Design the body that seals a valve coil's electrics and carries its cable plug. Measure outward from the valve body's face and up from the coil axis (mm).

- Coil shell: 44 across, 0 to 49.5 out, bore 40. A window on top, 20 x 11.8, is centred at 16. Inside, the wound bobbin is 37.2 across, from 5.6 to 45.5, between steel end washers that close the shell. O-rings seal the coil's bore at both ends.
- Terminal holder: on the shell at 16, 21.4 long, up to height 27.
- Driver board: 32 x 25, centred at 20.5, heights 27 to 27.8, parts up to 30.3. A 6.8 hole at 16 lets the plug's insert through. Thin winding leads rise to it through the window.
- Plug, EN 175301-803 form A: centred at 16, gasket 28.5 square, seated at height 32. Live blades at 7 and 25; earth blade at 16, 9 sideways. Its M3 screw, 0.5 Nm, enters an insert 4 across and 6 long.

Stay clear of the valve body and of the nut beyond 49.5. Coolant splashes: IP65. The winding must shed its heat to the shell. 20,000 a year.

Water must not reach the board, the leads or the winding, and the winding's heat must get out. One block of epoxy does both. It is transfer moulded round the finished coil, because the compound flows gently enough to spare thin leads and soldered parts.

Through the shell's window the resin also fills the 1.4 mm gap round the bobbin. That jacket carries heat to the steel, where air would insulate. The resin in the window ties jacket and base together, so the base cannot turn or lift off.

The top is 37 x 30 mm, which leaves 2.5 mm of resin round the board's edges and 1.7 mm over its tallest part. The gasket's edge stands 0.25 mm over it toward the valve body. Its length, from 2 to 39 mm out, keeps it off the valve body and the nut. The sides slope by 1° to leave the tool.

The blades and the insert are moulded in. The plug's screw pulls with 0.5 / (0.2 x 0.003) = 830 N, which is 11 MPa over the insert's 75 mm² of side.

CAD program (FreeCAD, mm):

```python
"""Plug base. The saddle under the plug, moulded in one with the jacket round the winding.
The valve body's face is at x = 0, and outward is toward -x. The coil axis lies at z = 23."""

import math

import FreeCAD as App
import Part
from FreeCAD import Vector

DRAFT = 0.6
AXIS_Z = 23
LEAD_IN = 0.5
LEAD_ANGLE = 30
SCREW_D = 3
COIL_D = 44
COIL_L = 49.5
SHELL_BORE = 40
YOKE_T = 4
YOKE_AT = 1.6
BOBBIN_AT = YOKE_AT + YOKE_T
BOBBIN_L = COIL_L - YOKE_T - BOBBIN_AT
WINDING_D = 37.2
FLANGE_T = 1.3
WINDOW_L, WINDOW_W, WINDOW_R = 20, 11.8, 3.5  # lets leads and resin through the shell
BASE_L, BASE_W, BASE_R, BASE_X, BASE_TOP = 37, 30, 3, -20.5, 55
PLUG_X = -16
BLADE_W, BLADE_T, BLADE_H, BLADE_R, BLADE_TIP, KEY_D, KEY_AT = 6.3, 0.8, 11, 9, 1, 2, 2.5
CRANK, CRANK_AT, BEND_R = BLADE_R + (BLADE_T - WINDOW_W) / 2, 7, 0.8
HOLDER_Z, HOLDER_W, HOLDER_T, POCKET_L, POCKET_H = AXIS_Z + COIL_D / 2, 8.7, 1.5, 3.4, 5
LUG_L, LUG_W, LUG_H, LUG_PLAY, LEAD_HOLE, LEAD_AT = 6.5, 4, 0.8, 0.3, 1.3, 5.5
BLADE_TAIL, EARTH_TAIL = BASE_TOP - HOLDER_Z - HOLDER_T, 12.5
INSERT_D = 4
INSERT_L = 6
SCREW_ROOM = 7.5
DRIVER_L, DRIVER_W, DRIVER_T, DRIVER_X, DRIVER_HOLE = 32, 25, 0.8, BASE_X - PLUG_X, 6.8
CASES = {"SO-8": (7, 5, 1.9), "SOT-23": (3.4, 3, 1.2), "SMA": (6.5, 3, 2.5), "SMF": (4.2, 1.8, 2.5), "SOD-323": (2.7, 1.4, 2.5),
         "1206": (4.1, 1.8, 1.6), "0805": (2.9, 1.5, 1.3), "0603": (2.5, 1, 0.8)}  # each part with its solder as a box
DRIVER_PARTS = {  # case, x, y, turn
    "U1": ("SO-8", -15.3, 0, 90), "Q1": ("SOT-23", -5.8, -6.6, 0), "D1": ("SMA", 8.8, -8.3, 90), "D2": ("SMA", -1.6, -8.3, 90),
    "D3": ("SMF", 5.1, -8.8, 90), "D4": ("SOD-323", -17.5, 9, 270), "D5": ("SOD-323", -13.6, 5.5, 180), "D6": ("SOD-323", -12.5, 9, 270),
    "C1": ("1206", 2, -8.8, 90), "C2": ("0603", -17.8, 5, 0), "C3": ("0603", -15.3, -7.9, 0), "C4": ("0805", -9, 5.9, 0), "C5": ("0603", -11.3, 1.7, 270),
    "R1": ("0805", -6, -10.3, 0), "R2": ("0603", -7.6, 9.2, 270), "R3": ("0603", -15.3, -5.6, 0), "R4": ("0603", -15, 9.2, 270),
    "R5": ("0603", -10, 9.2, 270), "R6": ("0603", -11.8, -5.6, 0), "R7": ("0603", -9, -6.4, 270)}
LEAD_D, LEAD_R, FINISH_Y = 0.9, 2.8, -2
LEAD_X, LEAD_Z, DRIVER_Z = -BOBBIN_AT - FLANGE_T, AXIS_Z + (WINDING_D + LEAD_D) / 2, HOLDER_Z + POCKET_H
START_WAY, FINISH_WAY = [[Vector(LEAD_X, y, LEAD_Z), Vector(x, 0, LEAD_Z), Vector(x, 0, DRIVER_Z)]
                         for x, y in ((PLUG_X + LEAD_AT, 0), (PLUG_X - LEAD_AT, FINISH_Y))]
OUTWARD = Vector(-1, 0, 0)  # along the coil axis, toward the coil nut


def rounded_wire(corners):
    """A closed wire round square corners, each given as its point and radius."""
    ends = []
    arcs = []
    for i, (point, radius) in enumerate(corners):
        back = (corners[i - 1][0] - point).normalize()
        ahead = (corners[(i + 1) % len(corners)][0] - point).normalize()
        first, last = point + back * radius, point + ahead * radius
        ends.append((first, last))
        if radius:
            middle = first + ahead * radius - (back + ahead).normalize() * radius
            arcs.append(Part.Arc(first, middle, last).toShape())
        else:
            arcs.append(None)
    edges = []
    for i, arc in enumerate(arcs):
        edges.append(Part.LineSegment(ends[i - 1][1], ends[i][0]).toShape())
        if arc:
            edges.append(arc)
    return Part.Wire(edges)


def rounded_rectangle(length, width, radius, x, z):
    l, w = length / 2, width / 2
    return rounded_wire([(Vector(x + a, b, z), radius) for a, b in ((-l, -w), (l, -w), (l, w), (-l, w))])


def tapered_block(length, width, radius, x, z, height, taper):
    """Starts at z with the given size and narrows by the taper toward z + height."""
    inset = abs(height) * math.tan(math.radians(taper))
    return Part.makeLoft([
        rounded_rectangle(length, width, radius, x, z),
        rounded_rectangle(length - 2 * inset, width - 2 * inset, radius - inset, x, z + height)], True, True)


def window():
    """The opening in the shell, as a prism from the coil axis up."""
    outline = rounded_rectangle(WINDOW_L, WINDOW_W, WINDOW_R, PLUG_X, AXIS_Z)
    return Part.Face(outline).extrude(Vector(0, 0, COIL_D / 2 + 1))


def terminal_holder_room():
    """Bridges the shell's window and stands on the steel. Its pockets hold the live blades and carry the driver board.
    Its lugs locate it in the window, and their funnels lead the winding's ends to their pads."""
    plate = rounded_rectangle(2 * BLADE_R + POCKET_L, HOLDER_W, 0.5, 0, -HOLDER_T)
    holder = Part.Face(plate).extrude(Vector(0, 0, 2 * HOLDER_T))
    holder = holder.cut(Part.makeCylinder(COIL_D / 2, COIL_L, Vector(COIL_L / 2, 0, -COIL_D / 2), OUTWARD))
    lug_x = (WINDOW_L - LUG_PLAY - LUG_L) / 2
    funnel_r = LEAD_HOLE / 2 + LEAD_IN
    funnel_h = funnel_r / math.tan(math.radians(LEAD_ANGLE))
    added = []
    funnels = []
    for side in (1, -1):
        added.append(tapered_block(POCKET_L, HOLDER_W, 0.5, side * BLADE_R, HOLDER_T, POCKET_H - HOLDER_T, DRAFT))
        added.append(Part.makeBox(LUG_L, LUG_W, HOLDER_T + LUG_H, Vector(side * lug_x - LUG_L / 2, -LUG_W / 2, -LUG_H)))
        funnels.append(Part.makeCone(funnel_r, 0, funnel_h, Vector(side * LEAD_AT, 0, -LUG_H)))
    holder = holder.multiFuse(added).removeSplitter()
    for funnel in funnels:
        holder = holder.cut(funnel)
    return holder


def driver_room():
    """What the soldered board and its parts take up in the resin."""
    board = Part.makeBox(DRIVER_L, DRIVER_W, DRIVER_T, Vector(DRIVER_X - DRIVER_L / 2, -DRIVER_W / 2, 0))
    board = board.cut(Part.makeCylinder(DRIVER_HOLE / 2, DRIVER_T))
    parts = []
    for case, x, y, turn in DRIVER_PARTS.values():
        length, width, height = CASES[case]
        box = Part.makeBox(length, width, height, Vector(-length / 2, -width / 2, 0))
        box.Placement = App.Placement(Vector(x, y, DRIVER_T), App.Rotation(Vector(0, 0, 1), turn))
        parts.append(box)
    return board.multiFuse(parts).removeSplitter()


def lead_room(way):
    """What a lead takes up in the resin."""
    start, corner, end = way
    along = (corner - start).normalize()
    up = (end - corner).normalize()
    radius = LEAD_HOLE / 2  # sleeve, tape and play as one round
    root = start - along * radius  # the bend out of the winding
    bend = corner - along * LEAD_R
    rise = corner + up * LEAD_R
    run = Part.makeCylinder(radius, (bend - root).Length, root, along)
    section = Part.Face(Part.Wire(Part.makeCircle(radius, bend, along)))
    elbow = section.revolve(bend + up * LEAD_R, along.cross(up), 90)
    riser = Part.makeCylinder(radius, (end - rise).Length, rise, up)
    return run.multiFuse([elbow, riser]).removeSplitter()


def make_blade():
    """Its hole keys it in the resin."""
    w, x = BLADE_W / 2, -BLADE_T / 2
    points = [Vector(x, y, z) for y, z in (
        (-w, -BLADE_TAIL), (w, -BLADE_TAIL), (w, BLADE_H - BLADE_TIP), (w - BLADE_TIP, BLADE_H),
        (-w + BLADE_TIP, BLADE_H), (-w, BLADE_H - BLADE_TIP), (-w, -BLADE_TAIL))]
    blade = Part.Face(Part.makePolygon(points)).extrude(Vector(BLADE_T, 0, 0))
    return blade.cut(Part.makeCylinder(KEY_D / 2, BLADE_T, Vector(x, 0, -KEY_AT), Vector(1, 0, 0)))


def make_earth_blade():
    """Its cranked tail is soldered to the side of the shell's window."""
    t = BLADE_T / 2
    inner, outer = BEND_R, BEND_R + BLADE_T
    corners = [(Vector(-BLADE_W / 2, y, z), radius) for y, z, radius in (
        (t, BLADE_H, 0), (t, -CRANK_AT - t, outer), (-CRANK + t, -CRANK_AT - t, inner), (-CRANK + t, -EARTH_TAIL, 0),
        (-CRANK - t, -EARTH_TAIL, 0), (-CRANK - t, -CRANK_AT + t, outer), (-t, -CRANK_AT + t, inner), (-t, BLADE_H, 0))]
    blade = Part.Face(rounded_wire(corners)).extrude(Vector(BLADE_W, 0, 0))
    tip = [e for e in blade.Edges
           if e.CenterOfMass.z > BLADE_H - 0.01 and abs(e.CenterOfMass.x) > BLADE_W / 2 - 0.01]
    blade = blade.makeChamfer(BLADE_TIP, tip)
    # keys it in the resin
    return blade.cut(Part.makeCylinder(KEY_D / 2, 2 * BLADE_T, Vector(0, -BLADE_T, -KEY_AT), Vector(0, 1, 0)))


HOLDER_PLACE = Vector(PLUG_X, 0, HOLDER_Z)
DRIVER_PLACE = Vector(PLUG_X, 0, DRIVER_Z)
BLADE_PLACES = [Vector(PLUG_X + side * BLADE_R, 0, BASE_TOP) for side in (1, -1)]
EARTH_PLACE = Vector(PLUG_X, BLADE_R, BASE_TOP)


def saddle():
    block = tapered_block(BASE_L, BASE_W, BASE_R, BASE_X, BASE_TOP, AXIS_Z - BASE_TOP, -1)
    return block.makeFillet(0.2, [e for e in block.Edges if e.CenterOfMass.z > BASE_TOP - 0.01])


base = saddle()
base = base.cut(Part.makeCylinder(COIL_D / 2, COIL_L, Vector(0, 0, AXIS_Z), OUTWARD))
base = base.fuse(window()).removeSplitter()
bobbin_end = Vector(-BOBBIN_AT, 0, AXIS_Z)
base = base.fuse(Part.makeCylinder(SHELL_BORE / 2, BOBBIN_L, bobbin_end, OUTWARD)).removeSplitter()
base = base.cut(Part.makeCylinder(WINDING_D / 2, BOBBIN_L, bobbin_end, OUTWARD))

base = base.cut(terminal_holder_room().translated(HOLDER_PLACE))
base = base.cut(driver_room().translated(DRIVER_PLACE))
for way in (START_WAY, FINISH_WAY):
    base = base.cut(lead_room(way))
for place in BLADE_PLACES:
    base = base.cut(make_blade().translated(place))
base = base.cut(make_earth_blade().translated(EARTH_PLACE))

base = base.cut(Part.makeCylinder(INSERT_D / 2, INSERT_L, Vector(PLUG_X, 0, BASE_TOP - INSERT_L)))
base = base.cut(Part.makeCylinder(SCREW_D / 2, SCREW_ROOM, Vector(PLUG_X, 0, BASE_TOP - SCREW_ROOM)))

result = base.removeSplitter()
Part.show(result)
```
